- Keeps radiation and draughts from a 250 °C stage off the hand rest around it.
- Datum: centre of the shield's seat on three posts, z 0.
- Stage: 57.15 mm across, from z 5.8 to 30.8. Hand rest: 65 mm opening, z 19 to 30. Touch neither.
- Posts' M3 studs: radius 23, at 90, 210 and 330°; 5 mm spacers clamp from above.
- Passing through: 8 mm bolt at the centre; 16 mm cut-out at (19, 4); sensor with 8 mm hexagon at (-21, 0); leads in 7 mm grommets for 0.8 mm sheet at (±12, 21) and (-10, -1); a 2.5 mm key at (0, ±14).
- Nitrogen must escape upward round the stage.
- 100 a year, with very little money for tooling.

A round cup at 100 a year suits spinning: it needs one turned former, where a drawing die would cost far more. Stainless 304 conducts poorly along its wall and keeps a bright polish, which reflects radiation.

The sheet is 0.76 mm thick, to suit the grommets. Inside it is 62.5 mm across, which leaves a 2.7 mm ring for the nitrogen. Outside it is 64.0 mm, 0.5 mm clear of the hand rest.

At 28.5 mm high, its rim ends 1.5 mm below the rest's top, so fingers sliding across don't catch it. The 3 mm inside corner is easy to spin and still leaves the bottom flat under the cut-out's 17.5 mm hole.

The other holes are drilled afterwards: 10 mm for the bolt, 11 mm for the sensor, 7 mm for the grommets and 3.4 mm for the studs. Two more of 3.4 mm let the key through, so the plate above can be unscrewed with the shield in place.

The part in build123d (millimetres):

```python
"""Heat shield."""

from math import cos, radians, sin
from build123d import *

HEATER_X = 12
SHIELD_D, SHIELD_T, SHIELD_H, SHIELD_CORNER, LEAD_HOLE = 62.5, 0.76, 28.5, 3, 7
CUTOUT_D = 16


def polar(r, angle):
    return r * cos(radians(angle)), r * sin(radians(angle))


POSTS = [polar(23, a) for a in (90, 210, 330)]
PLATE_SCREWS = [(0, s * 14) for s in (1, -1)]
LEAD_HOLES = [(s * HEATER_X, 21) for s in (1, -1)]
SENSOR = (-21, 0)
CUTOUT = (19, 4)
BOND_HOLE = (-10, -1)
SHIELD_HOLES = [(10, [(0, 0)]), (3.4, POSTS + PLATE_SCREWS), (LEAD_HOLE, [*LEAD_HOLES, BOND_HOLE]), (11, [SENSOR]), (CUTOUT_D + 1.5, [CUTOUT])]
UP = (Align.CENTER, Align.CENTER, Align.MIN)

with BuildPart() as shield:
    Cylinder(SHIELD_D / 2 + SHIELD_T, SHIELD_H, align=UP)
    fillet(shield.edges().sort_by(Axis.Z)[0], SHIELD_CORNER + SHIELD_T)
    offset(amount=-SHIELD_T, openings=shield.faces().sort_by(Axis.Z)[-1])
    for d, spots in SHIELD_HOLES:
        with Locations(spots):
            Hole(d / 2)

result = shield.part
```
